Please design the large gear of the first reduction in a small electric truck: 5,000 a year, one each.

It meshes with a hardened steel pinion of 17 teeth, module 0.6, 20° pressure angle, on a centre distance of 24.3 mm. That distance is set by hand at assembly. The gear sits on a steel hub with a 22 mm flange, 2.5 thick, and a 10.98 mm pilot. Take the flange's front face as zero: the pinion's teeth reach from -2.3 to +4.7 mm. Three M2.5 threads lie in the flange on a radius of 8.25 mm, and the screws are 6 long. A cover passes round the gear at a radius of 21 mm.

Peak torque at the gear is 0.49 N m, at 6,500 rpm. It runs dry behind the cover, with some meltwater, and buyers notice gear noise.

A centre distance of 24.3 mm at module 0.6 makes 81 teeth together, so this gear has 64. The tip radius is 19.8 mm, 1.2 inside the cover.

The teeth carry 0.49 / 0.0192 = 26 N. On a 6 mm face that bends acetal to about 17 MPa, low enough for a peak load, and acetal runs dry and quietly against steel. The rim lies from -2 to +4 mm, so the pinion overlaps it on both sides.

The rim is wider than the 3 mm web, which leaves a recess where the hub's flange fits. The three screws clamp the web through 2.7 mm holes, so the pilot alone sets the centre. A moulded bore would not be true enough for that. I mould it undersize and bore it to 11 mm on a lathe with the gear held by its teeth, so that the bore follows the pitch circle. A reamer would only follow the moulded hole. The plastic enters at three evenly spaced points on the web's front face, outside the screw heads, so that the rim shrinks evenly and stays round.

CAD program (build123d, mm):

```python
"""Spur gear. The flange's front face, the brief's zero, lies at z = 10.5."""

from math import acos, cos, degrees, pi, radians, sin, tan
from build123d import *

SPUR_MODULE = 0.6
SPUR_TEETH = 64
SPUR_START, SPUR_WIDTH, SPUR_WEB = 8.5, 6, 3
SPUR_PILOT = 11
FLANGE_FACE = 10.5
SPUR_SCREW_R = 8.25
CUT = Mode.SUBTRACT


def polar(r, angle, centre=(0, 0)):
    return centre[0] + r * cos(radians(angle)), centre[1] + r * sin(radians(angle))


def outline(points, r=0, plane=Plane.XY):
    with BuildSketch(plane) as sketch:
        Polygon(*[p[:2] for p in points], align=None)
        for p in points:
            if radius := p[2] if len(p) > 2 else r:
                fillet(sketch.vertices().sort_by_distance((*p[:2], 0))[0], radius)
    return sketch.sketch


def spin(profile, mode=Mode.ADD, at=Location()):
    """Revolves (radius, height) points about the z axis of at."""
    plane = Plane(at)
    revolve(outline(profile, plane=Plane(plane.origin, plane.x_dir, -plane.y_dir)), Axis(plane.origin, plane.z_dir), mode=mode)


def rod(start, end, d, mode=Mode.ADD):
    way = Vector(end) - Vector(start)
    add(Solid.make_cylinder(d / 2, way.length, Plane(start, z_dir=way)), mode=mode)


def hole(centre, d, z0, z1):
    rod((*centre, z0), (*centre, z1), d, CUT)


def tooth_gap(module, teeth, pressure, addendum, dedendum, backlash):
    """The space between two involute teeth, about the x axis."""
    pitch = module * teeth / 2
    base, root, tip = pitch * cos(radians(pressure)), pitch - dedendum * module, pitch + (addendum + 0.15) * module
    involute = lambda r: tan(a := acos(min(base / r, 1))) - a
    half = lambda r: degrees((pi * module / 4 + backlash / 2) / pitch + involute(r) - involute(pitch))
    low = max(base, root + 0.1 * module)
    flank = [polar(r, half(r)) for r in (low, (low + tip) / 2, tip)]
    other = [(x, -y) for x, y in flank]
    floor, out = polar(root, half(root) - 2 / teeth), (tip + module, flank[2][1])
    with BuildSketch() as gap:
        with BuildLine():
            ThreePointArc(*flank)
            Polyline(flank[2], out, (out[0], -out[1]), other[2])
            ThreePointArc(*other)
            Polyline(other[0], (floor[0], -floor[1]), floor, flank[0])
        make_face()
    return gap.sketch


def cut_spur_teeth(teeth, z0, z1):
    gap = Solid.extrude(tooth_gap(SPUR_MODULE, teeth, 20, 1, 1.25, 0.08).face().moved(Location((0, 0, z0))), (0, 0, z1 - z0))
    with PolarLocations(0, teeth):
        add(gap, mode=CUT)


SPUR_SCREWS = [polar(SPUR_SCREW_R, 120 * k) for k in range(3)]
stock = 0

tip, end, front, bore = SPUR_MODULE * (SPUR_TEETH + 2) / 2, SPUR_START + SPUR_WIDTH, FLANGE_FACE + SPUR_WEB, SPUR_PILOT / 2 - stock
with BuildPart() as spur:
    spin([(bore, FLANGE_FACE), (15.5, FLANGE_FACE), (15.7, SPUR_START), (tip, SPUR_START), (tip, end), (15.7, end), (15.5, front), (bore, front)])
    cut_spur_teeth(SPUR_TEETH, SPUR_START, end)
    for centre in SPUR_SCREWS:
        hole(centre, 2.7, FLANGE_FACE, front)

result = spur.part
```
